An operator opens our vacuum pump's air inlet by unscrewing a knob. The part wanted here carries that knob and has a valve seat at each end: one for the knob's rubber seal, one for a check valve below.

Count heights from the top face of the housing it screws into. The housing has an M20 × 1.5 thread, and a copper washer 1 mm thick and 26 mm wide lies on its face. The check valve's plug, 9 mm across its flats, closes upward at −11 mm.

With the knob shut, its rubber disc, 13.5 mm in diameter, meets your part at 38 mm. The knob's M27 × 1.5 thread then begins at 27 mm, and below it a plain skirt of 28 mm bore reaches down to 19 mm. Air enters by four 3 mm holes in the knob's top. Two turns must open the valve by 3 mm. An O-ring, 25 mm bore and 1.8 mm cord, is to rub in the skirt so that the knob keeps its setting.

The housing's air passage is 6 mm wide. Finger force only, moist air, 500 a year.

Two threads, two seats and a grip for a spanner fit on one turned piece of brass, which doesn't rust in moist air. It is nickel plated. Hexagon bar of 28 mm is just wide enough for the M27 thread and leaves the flats ready-made.

A 6 mm hole runs through from end to end. The lower end is a flat face, and the check plug overlaps the hole by about 1.5 mm at its flats. The upper end is a nose that stands 2 mm above the thread. Its rim is only 9 mm wide, so light finger force presses it into the rubber, and the knob's seal meets nothing else.

The M27 × 1.5 thread lifts the knob by 3 mm in two turns. With the knob shut about six turns are engaged, so four still hold it when open.

The thread needs a run-out groove anyway. I make it 3 mm wide and 24.9 mm in diameter, so that it also holds the O-ring. In the 28 mm skirt this squeezes the 1.8 mm cord to 1.55 mm.

CAD program (FreeCAD, mm):

```python
"""Ballast seat. The relief of the knob's thread is the drag ring's groove.
The housing's top face, from which the brief counts heights, lies at z = 82."""

from math import copysign, cos, pi, radians, sin
import FreeCAD as App
import Part
from FreeCAD import Vector

FINE = 1.5
WASHER_T = 1
HOUSING_TOP = 82
AIR_D = 6
AIR_SEAT = 120
CHECK_SEAT = 71
SEAT_FLATS, SEAT_HEX, SEAT_NECK_D, SEAT_NECK_TOP = 28, 95, 25, 97
KNOB_ROOF = 126
SKIRT_TOP = 109
DRAG_SHOULDER = 105.5
KNOB_THREAD = (27, FINE, SKIRT_TOP, KNOB_ROOF)
SEAT_THREADS = [(20, FINE, CHECK_SEAT, HOUSING_TOP + WASHER_T), (*KNOB_THREAD[:2], AIR_SEAT - 2, DRAG_SHOULDER)]


def drill(shape, d, z0, z1):
    return shape.cut(Part.makeCylinder(d / 2, z1 - z0, Vector(0, 0, z0)))


def turned(profile):
    """A profile of (radius, height) revolved about the z axis."""
    points = [Vector(r, 0, z) for r, z in profile]
    face = Part.Face(Part.makePolygon(points + points[:1]))
    return face.revolve(Vector(0, 0, 0), Vector(0, 0, 1), 360)


def hexagon(flats, z0, z1, sides=6):
    """Spanner flats with chamfered corners."""
    radius = flats / 2 / cos(radians(180 / sides))
    corner = radius + 0.01
    edge = (corner - flats / 2) * 0.7
    points = [Vector(radius * cos(2 * pi * i / sides), radius * sin(2 * pi * i / sides), z0) for i in range(sides)]
    head = Part.Face(Part.makePolygon(points + points[:1])).extrude(Vector(0, 0, z1 - z0))
    return head.common(turned([(0, z0), (flats / 2 - 0.1, z0), (corner, z0 + edge), (corner, z1 - edge), (flats / 2 - 0.1, z1), (0, z1)]))


def thread_end(pitch, start, shoulder):
    """Where a thread's relief begins, two pitches short of the shoulder."""
    return shoulder + copysign(2 * pitch, start - shoulder)


def male_thread(d, pitch, tip, shoulder):
    """The profile from a thread's chamfered tip to its relief."""
    depth, end = 0.7 * pitch, thread_end(pitch, tip, shoulder)
    return [(d / 2 - depth, tip), (d / 2, tip + copysign(depth, shoulder - tip)), (d / 2, end), (d / 2 - depth, end), (d / 2 - depth, shoulder)]


lower, upper = (male_thread(*thread) for thread in SEAT_THREADS)
collar = KNOB_THREAD[0] / 2
neck = [(SEAT_NECK_D / 2, SEAT_HEX), (SEAT_NECK_D / 2, SEAT_NECK_TOP), (collar, SEAT_NECK_TOP)]
seat = turned([(0, CHECK_SEAT), *lower, *neck, (collar, DRAG_SHOULDER), *reversed(upper), (5.5, upper[0][1]), (4.5, AIR_SEAT), (0, AIR_SEAT)])
seat = seat.fuse(hexagon(SEAT_FLATS, HOUSING_TOP + WASHER_T, SEAT_HEX)).removeSplitter()
seat = drill(seat, AIR_D, CHECK_SEAT, AIR_SEAT)

result = seat
Part.show(result)
```
